A vacuum gauge is filled with 32 ml of glycol and an air bubble through a 6 mm hole in its case, and this part closes the hole. The case wall there is 0.5 mm thick and curved, 49 mm in outside diameter, and can be reached only from outside. The gauge must travel sealed. Once it is mounted, with the hole at the top, the user has to be able to open the filling to the air without taking anything out, because pressure building up in the case would falsify a reading that should be good to 0.05 bar. Temperatures run from -20 to +60 °C, with resin vapour in the air. Plan for 20,000 a year.

Venting matters because the sensing tube feels the pressure in the case. A bubble sealed in at 20 °C and warmed to 60 °C gains 40 ÷ 293 = 14%, or 0.14 bar, even before the liquid expands.

So the plug has a nipple, hollow from below and closed at its tip. It travels closed; snipped within 3.4 mm of the case, it opens a passage just over 1 mm wide. The nipple stands 5.8 mm high, enough to get cutters on.

The plug is pushed in from outside. A tapered nose leads an 8 mm bead through the 6 mm hole, and the bead holds it behind the wall. The neck is 7 mm, so it is squeezed into the hole and seals there. An 11 mm flange keeps it from going right through.

NBR suits glycol and stretches enough for the bead to pass. It is compression moulded, and the same stretch lets the 0.5 mm undercut at the neck pull out of the mould.

The part in build123d (millimetres):

```python
"""Fill plug."""

from build123d import *

PLUG_D, PLUG_RIM, PLUG_H = 11, 0.7, 5.8
PLUG_HOLE, PLUG_NECK, PLUG_BEAD = 6, 7, 8


def turned(outline, axis=Axis.Z, mode=Mode.ADD, blends=(), radius=1):
    """Revolves an outline, closed to its axis, into the part being built; blends are the corners to round."""
    plane = Plane.YX if axis == Axis.X else Plane.XY if axis == Axis.Y else Plane.XZ
    ends = [(0, at) for d, at in (outline[-1], outline[0]) if d]
    with BuildSketch(plane) as half:
        Polygon(*[(d / 2, at) for d, at in outline], *ends, align=None)
        for d, at in blends:
            fillet(half.vertices().sort_by_distance((d / 2, at))[0], radius)
    revolve(half.sketch, axis, mode=mode)


with BuildPart() as plug:
    turned([(PLUG_HOLE - 1, -2.6), (PLUG_BEAD, -1.2), (PLUG_BEAD, -0.7), (PLUG_NECK, -0.7), (PLUG_NECK, -0.2),
            (PLUG_D, -0.2), (PLUG_D, PLUG_RIM), (PLUG_D - 2, 1.2), (2.8, 1.4), (2.6, PLUG_H - 1.8), (0.8, PLUG_H)])
    turned([(2, -2.6), (1.3, 1), (1, PLUG_H - 2.4)], mode=Mode.SUBTRACT)  # vents the case once the tip is snipped

result = plug.part
```
